The lid over an incubator's machine bay is screwed down along both sides, but the side panels end in bare 1 mm edges. A ledge on each panel has to carry the lid and hold its screws. Datum: the panel's inner face, its front edge and its top edge.
- Lid: underside 0.5 mm above the top edge, so that it doesn't sit on the panels. It weighs about 5 kg, so each ledge carries 25 N.
- Three M4 screws from above, 14 mm inward, at 67.5, 407.5 and 747.5 mm from the front. The lid comes off for service, and no spanner reaches underneath.
- Rear: the panel has an inward flange at 813 mm.
- An air divider crosses at 388 to 408 mm. Its sheet stops 4 mm below the top edge and 4 mm short of the panel; its side flanges end 28 mm below the top edge.
- The panels are stainless 304.
- 400 a year, two per cabinet.

With only 25 N to carry, an angle of 1 mm sheet is enough. It is laser-cut and folded from stainless 304 so that it can be welded to the panel.

Both legs are 24 mm wide. The upright leg gives room for spot welds and ends 23.5 mm below the panel's edge, 4.5 mm above the divider's flanges. The level leg stands 0.5 mm above the edge, so the lid rests on it and not on the panel.

An M4 thread cut in 1 mm sheet would have less than two turns. The three holes are therefore 5.4 mm wide, for clinch nuts pressed in from below. These stay put when the screws are driven from above, and the lid lies flat.

The ledge is 767 mm long and ends 22 mm ahead of the panel's rear flange. Its holes lie symmetrically about its middle, so the same part, turned round, serves the other side.

CAD program (build123d, mm):

```python
"""Lid ledge, as it lies on the right panel.

The origin is the middle of the cabinet's width and depth, at the lid's underside; y runs to the rear.
The panel's inner face is at x = 374, its front edge at y = -407.5, its top edge at z = -0.5.
"""

from build123d import *

T = 1  # the usual folded sheet; inside radii are one thickness
WIDTH, DEPTH = 750, 815
LEDGE = 24
LID_SCREWS = [(x, y) for x in (-360, 360) for y in (-340, 0, 340)]


def folded(*corners, t=T):
    """Section of folded sheet. The metal lies left of the line through the corners."""
    points = [Vector(c) for c in corners]
    ways = [(b - a).normalized() for a, b in zip(points, points[1:])]
    lefts = [Vector(-w.Y, w.X) * t for w in ways]
    others = [p + a + b for p, a, b in zip(points, [Vector()] + lefts, lefts + [Vector()])]
    radii = [2 * t if a.cross(b).Z > 0 else t for a, b in zip(ways, ways[1:])]
    with BuildSketch() as section:
        Polygon(*points, *others[::-1], align=None)
        for corner, radius in zip(points[1:-1] + others[1:-1], radii + [3 * t - r for r in radii]):
            fillet(near(section, corner), radius)
    return section.sketch


def near(sketch, *points):
    """The corners of a sketch nearest to the points."""
    return [sketch.vertices().sort_by_distance(Vector(p))[0] for p in points]


side = WIDTH / 2 - T
with BuildPart() as ledge:
    with BuildSketch(Plane.XZ):
        add(folded((side, -LEDGE), (side, 0), (side - LEDGE, 0)))
    extrude(amount=DEPTH / 2 - LEDGE, both=True)
    with Locations(*LID_SCREWS):
        Hole(2.7)

result = ledge.part
```
